- Four of these stand under each cap form of a press. They locate the form on its carrier and pass the pressing force down.
- Above: aluminium form with M5 threads, 11 mm deep.
- Below: flat steel carrier, 4 mm thick, with 5.5 mm holes.
- The form's underside must sit 8 mm above the carrier's top.
- Two hand knobs, not these pins, hold the form down. With the knobs off, it lifts straight up and drops back without tools.
- Load: 2,490 N shared by four, about 620 N each, thousands of times a month.
- The pin must stay in the form when the form is lifted off.
- 1,200 a year; dry workshop.

The pin is a spacer with a thread on one end and a locating nose on the other. Hexagon bar, 8 mm across flats, gives the spacer and the spanner grip without milling. Both ends are turned from it in free-cutting steel, then zinc plated.

The hexagon is left 8 mm long and sets the height. It bears on the carrier round a 5.5 mm hole: 55.4 - 23.8 = 31.6 mm², so 620 N gives 20 MPa, which will not sink into mild steel.

Upward there are 8 mm of M5 thread with a 1.6 mm relief at its root, so that the shoulder seats flat. Thread locker keeps it in the form.

The nose is 5 mm in diameter and 5.5 mm long. It passes right through the carrier with 0.25 mm of play all round, and its last millimetre tapers so that four pins find four holes together.

CAD program (build123d, mm):

```python
"""Platen pin."""

from math import cos, radians, sin, sqrt, tan
from build123d import *

HOLDER_TOP = 204
RELIEFS = {5: (1.9, 1.6), 8: (3.15, 2)}  # root radius and width behind a thread
PLATEN_Z = 216
SADDLE_T = 4
PLATEN_GAP = PLATEN_Z - HOLDER_TOP - SADDLE_T


def outline(*corners):
    """A face through corners (x, y) or (x, y, radius)."""
    points, runs = [Vector(*c[:2]) for c in corners], []
    for k, corner in enumerate(corners):
        p = points[k]
        if len(corner) < 3 or not corner[2]:
            runs.append([p])
            continue
        a, b = (points[k - 1] - p).normalized(), (points[(k + 1) % len(points)] - p).normalized()
        half, r = radians(a.get_angle(b)) / 2, corner[2]
        runs.append([p + a * (r / tan(half)), p + (a + b).normalized() * (r / sin(half) - r), p + b * (r / tan(half))])
    edges = []
    for before, run in zip(runs[-1:] + runs, runs):
        if (run[0] - before[-1]).length > 1e-6:
            edges.append(Edge.make_line(before[-1], run[0]))
        if len(run) == 3:
            edges.append(Edge.make_three_point_arc(*run))
    face = Face(Wire(edges))
    return face if face.normal_at().Z > 0 else -face


def turned(point, angle):
    c, s = cos(radians(angle)), sin(radians(angle))
    return (point[0] * c - point[1] * s, point[0] * s + point[1] * c, *point[2:])


def lathe(*profile, mode=Mode.ADD):
    """Revolves the profile (radius, z) into the part being built."""
    revolve(Plane.XZ * outline(*profile), Axis.Z, mode=mode)


def groove(root, z0, z1):
    lathe((root, z0), (root + 10, z0), (root + 10, z1), (root, z1), mode=Mode.SUBTRACT)


def hexagon(flats):
    return outline(*[turned((flats / sqrt(3), 0), 60 * k) for k in range(6)])


FLATS = {4: 7, 5: 8, 6: 10, 8: 13, 10: 16, 12: 15, 16: 24, 20: 24}

root, width = RELIEFS[5]
with BuildPart() as pin:
    lathe((0, -5.5), (1.8, -5.5), (2.5, -4.5), (2.5, PLATEN_GAP + 7.4), (1.9, PLATEN_GAP + 8), (0, PLATEN_GAP + 8))  # M5 above
    groove(root, PLATEN_GAP, PLATEN_GAP + width)
    extrude(hexagon(FLATS[5]), PLATEN_GAP)

result = pin.part
```
